- Stretches a cloth bonnet and presses it on the glass, so that suction inside the ring holds a robot on a window. Users take it off by hand to wash the cloth.
- Datum: ring axis, glass z = 0, mm.
- Cloth: 3 thick, inside 139 across when slack and 6 high, with elastic round its opening, which closes to 116. Fitted, it must stay under 149 across, to clear the next pad.
- Driving wheel above: rim face at z = 5, 104 to 107 across; ledge 108.4 across at z = 12. Midway between the places free for holding it, six keys at 60°, 8 wide, pointed down to z = 6.5, reach out to 111.6 across.
- Robot's underside: z = 16, with a wall inside 106 across down to 14.8.
- Load: 33 N onto the glass; 1.3 N m, 2.0 peak, to pass into the cloth.
- No air may leak past the ring. Wet use.
- Quantity: 60,000 a year.

The sealing face comes first: a flat land 2 mm thick, from 98 to 141.8 mm across, with no opening in it. At 141.8 mm it stretches the cloth by 2%, and a rounded edge 6 mm high gives the hem something to draw in over. Twenty-four ribs, 0.5 mm high, bite into the cloth so that it turns with the ring.

A collar with a 108.8 mm bore fits round the wheel. Its six slots flare at the top and lead the keys in.

Six clips, 7 mm wide, stand in gaps of the collar and catch 0.4 mm over the ledge. They are about 1.2 mm thick and 7.4 mm long to the barb, so passing the ledge strains them by 1.5 x 1.2 x 0.4 / 7.4² = 1.3%. Sharp corners at the land could double the strain there to 2.6%, and ABS yields at about 2%. So both sides of each clip's root have a radius of 0.5 mm, with which the strain rises only about 1.2 times: 1.2 x 1.3 = 1.6%. On the inside the radius still clears the wheel's rim by 0.5 mm. With it, ABS should stand the bending many times; it is to be tested. Ramps on both sides of the barb let a hand push the ring on and peel it off.

In the mould, blades behind the clips draw out first, so the clips can spring outward as the barbs strip off.

The model, in CadQuery:

```python
"""Pad ring. Six clips catch 0.4 over the wheel's ledge; their ramps let a hand push it on with 25 N and peel it off for washing. The land that seals is unbroken."""

import math
import cadquery as cq

PAD_D = 145
PAD_H = 12
Z_BASE = 16
DRAFT = 1
RIB_DRAFT = 0.6
CLOTH = 3
STRETCH = 1.4
GRIP_RIBS = 24
RING_R = PAD_D / 2 - CLOTH + STRETCH
RING_R0, Z_RING, COLLAR_T, Z_COLLAR = 49, 5, 1.6, 12
WHEEL_R = 54.2
Z_LEDGE = 12
CLIPS, CLIP_W, CLIP_T, CLIP_ROOT, BARB = 6, 7, 1.1, 0.5, 0.6
KEY_W, Z_KEY, KEY_POINT, KEY_FLARE = 8, 6.5, 2.2, 2


def spokes(side, r0, r1, start=0):
    """One block per clip from r0 to r1; side lists the (y, z) points of one half of its outline."""
    outline = side + [(-y, z) for y, z in side[::-1]]
    block = cq.Workplane("YZ").workplane(offset=r0).polyline(outline).close().extrude(r1 - r0)
    turns = [start + i * 360 / CLIPS for i in range(CLIPS)]
    return cq.Workplane(obj=cq.Compound.makeCompound([block.rotate((0, 0, 0), (0, 0, 1), a).val() for a in turns]))


def drafted(width, z0, z1, angle=DRAFT):
    """Blocks across the wheel's rim, true to the width at z0 and narrowing by the angle on their way to z1."""
    half = width / 2
    side = [(half, z0), (half - (z1 - z0) * math.tan(math.radians(angle)), z1)]
    return spokes(side, WHEEL_R - 3, WHEEL_R + 3)


def turned(points, rounds=()):
    """Revolves the outline of (r, z) points about z; rounds lists (point, radius) for the corners that are blended."""
    s = cq.Sketch().polygon([*points, points[0]])
    for corner, radius in rounds:
        s = s.reset().vertices(cq.selectors.NearestToPointSelector((*corner, 0))).fillet(radius)
    return cq.Workplane("XZ").placeSketch(s.reset()).revolve(360, (0, 0, 0), (0, 1, 0))


def keys(play=0, flare=0):
    """The wheel's pointed driving keys, or with play and flare their slots in the ring's collar."""
    half, tip, shoulder = KEY_W / 2 + play, Z_KEY - play, Z_KEY + KEY_POINT - play
    side = [(0.5 + play, tip), (half, shoulder), *([(half + 0.02, Z_COLLAR - 1.3)] if flare else []), (half + 0.04 + flare, Z_COLLAR)]
    return spokes(side, WHEEL_R - 1.5, WHEEL_R - 0.5 + 2 * COLLAR_T, 180 / CLIPS)


edge, bore, bead = RING_R, WHEEL_R + 0.2, PAD_H - CLOTH
catch = Z_LEDGE - 0.1

# A foot sunk in the land carries the radii on both sides of the root, which keep the bending out of a sharp corner
clips = turned(
    [(bore - 0.9, Z_RING - 1), (bore + CLIP_T + 1.2, Z_RING - 1), (bore + CLIP_T + 1.2, Z_RING), (bore + CLIP_T + 0.2, Z_RING), (bore + CLIP_T - 0.05, catch + 2.2),
     (bore, catch + 2.2), (bore - BARB, catch + 0.9), (bore - BARB, catch + 0.5), (bore, catch), (bore + 0.1, Z_RING), (bore - 0.9, Z_RING)],
    rounds=[((bore + 0.1, Z_RING), CLIP_ROOT), ((bore + CLIP_T + 0.2, Z_RING), CLIP_ROOT)],
).intersect(drafted(CLIP_W, Z_RING - 1, Z_BASE, RIB_DRAFT))

ring = turned(
    [(RING_R0, CLOTH), (edge, CLOTH), (edge - 0.1, bead), (edge - 1.95, bead), (edge - 2, Z_RING), (bore + COLLAR_T + 0.1, Z_RING), (bore + COLLAR_T, Z_COLLAR),
     (bore + 0.1, Z_COLLAR), (bore, Z_RING), (RING_R0, Z_RING)],
    rounds=[((edge, CLOTH), 1), ((edge - 0.1, bead), 0.9), ((edge - 1.95, bead), 0.9)],
)
ring = ring.cut(drafted(CLIP_W + 3, Z_RING, Z_BASE, -DRAFT)).cut(keys(0.15, KEY_FLARE)).union(clips)

# Ribs bite into the cloth, so that it turns with the ring
rib_r0, rib_r1 = RING_R0 + 3, edge - 3
ribs = (
    cq.Workplane("XY", origin=(0, 0, CLOTH - 0.5))
    .polarArray((rib_r0 + rib_r1) / 2, 180 / GRIP_RIBS, 360, GRIP_RIBS)
    .rect(rib_r1 - rib_r0, 1.2)
    .extrude(0.5)
)

result = ring.union(ribs)
```
